Three of these work in parallel in a 40.5 kV fuse, buried in quartz sand. Each carries 21 A without losing more than 73 W, then melts on a short circuit and breaks into many arcs in series. Allow at least 40 mm of free length per kV, and at most 250 V per arc.

It is wound on a core with six ribs, as a hexagon 42 mm across flats with 3 mm corner radii, rising 6 mm from rib to rib. The ribs' grooves are 8 mm wide. Measured from the core's middle, a copper terminal of the same hexagon lies from 221.5 to 235.5 mm at each end, and the part is welded there. The three are spaced 12 mm apart along the axis, and need sand between them.

Our press feeds 1,250 mm of strip at most. The year's quantity is 60,000.

Fine silver conducts best and does not oxidise in hot sand. The rise and the hexagon fix the path: about 1,830 mm between the terminals, or 45 mm per kV, and 1,900 mm in all. That is too long for the press, so the ribbon is laser cut and then bent at each rib.

The ribbon is 2.8 × 0.175 mm, which gives 43 A/mm² at 21 A and, at about 0.147 Ω hot, a loss of 65 W. Neighbours lie 8.8 mm apart, edge to edge.

Holes of 2 mm leave two 0.4 mm necks each, at 150 A/mm², and these melt first. Three holes, 7.5 mm apart, fit on each flat and stay clear of the bends. With 73 perforated flats there are 219 in series, or 185 V each.

The two flats at each end are plain, so the ribbon is whole where it is welded and where it leaves the terminal.

CAD program (build123d, mm):

```python
"""Element. Perforated silver ribbon, wound from rib to rib; it is plain where it lies on and leaves the collars."""

from math import atan, degrees, hypot, pi, radians, tan
from build123d import *

RIBS = 6
COLLAR_AF = 42
COLLAR_CORNER = 3
STRIP_W = 2.8
STRIP_T = 0.175
LEAD, SPANS, PLAIN_SPANS = 36, 77, 2  # 1830 between the collars; a span runs from rib to rib
NECKS, NECK_HOLE, NECK_PITCH = 3, 2, 7.5  # holes in a span; 219 in series, at 185 V each
RIB_ANGLE = 360 / RIBS
FLAT = (COLLAR_AF - 2 * COLLAR_CORNER) * tan(pi / RIBS)
CORNER_ARC = (COLLAR_CORNER + STRIP_T / 2) * radians(RIB_ANGLE)
RISE = LEAD / RIBS
SLOPE = RISE / (FLAT + CORNER_ARC)
FIRST_SPAN = -(SPANS - 1) * RISE / 2
SPAN_PLACES = [Pos(Z=FIRST_SPAN + i * RISE) * Rot(Z=i * RIB_ANGLE) for i in range(SPANS)]
ON_STRIP = Plane.YZ.offset(COLLAR_AF / 2 + STRIP_T).location * Rot(Z=degrees(atan(SLOPE)))

height = STRIP_W * hypot(1, SLOPE)
middle = (COLLAR_AF + STRIP_T) / 2
with BuildSketch(Plane.XZ.offset(-FLAT / 2)) as section:
    with Locations((middle, SLOPE * FLAT / 2)):
        Rectangle(STRIP_T, height)
with BuildPart() as end_span:
    extrude(section.sketch, FLAT * hypot(1, SLOPE), dir=(0, -1, -SLOPE))
with BuildPart() as free_span:
    add(end_span.part)
    with BuildSketch(ON_STRIP):
        with GridLocations(NECK_PITCH, 0, NECKS, 1):
            Circle(NECK_HOLE / 2)
    extrude(amount=2 * STRIP_T, both=True, mode=Mode.SUBTRACT)
with BuildPart() as corner:
    with BuildLine():
        Helix(RIBS * SLOPE * CORNER_ARC, SLOPE * CORNER_ARC, COLLAR_CORNER + STRIP_T / 2,
              center=(COLLAR_AF / 2 - COLLAR_CORNER, FLAT / 2, SLOPE * FLAT / 2))
    sweep(section.sketch, is_frenet=True)
with BuildPart() as element:
    with Locations(SPAN_PLACES[:PLAIN_SPANS] + SPAN_PLACES[-PLAIN_SPANS:]):
        add(end_span.part)
    with Locations(SPAN_PLACES[PLAIN_SPANS:-PLAIN_SPANS]):
        add(free_span.part)
    with Locations(SPAN_PLACES[:-1]):
        add(corner.part)

result = element.part
```
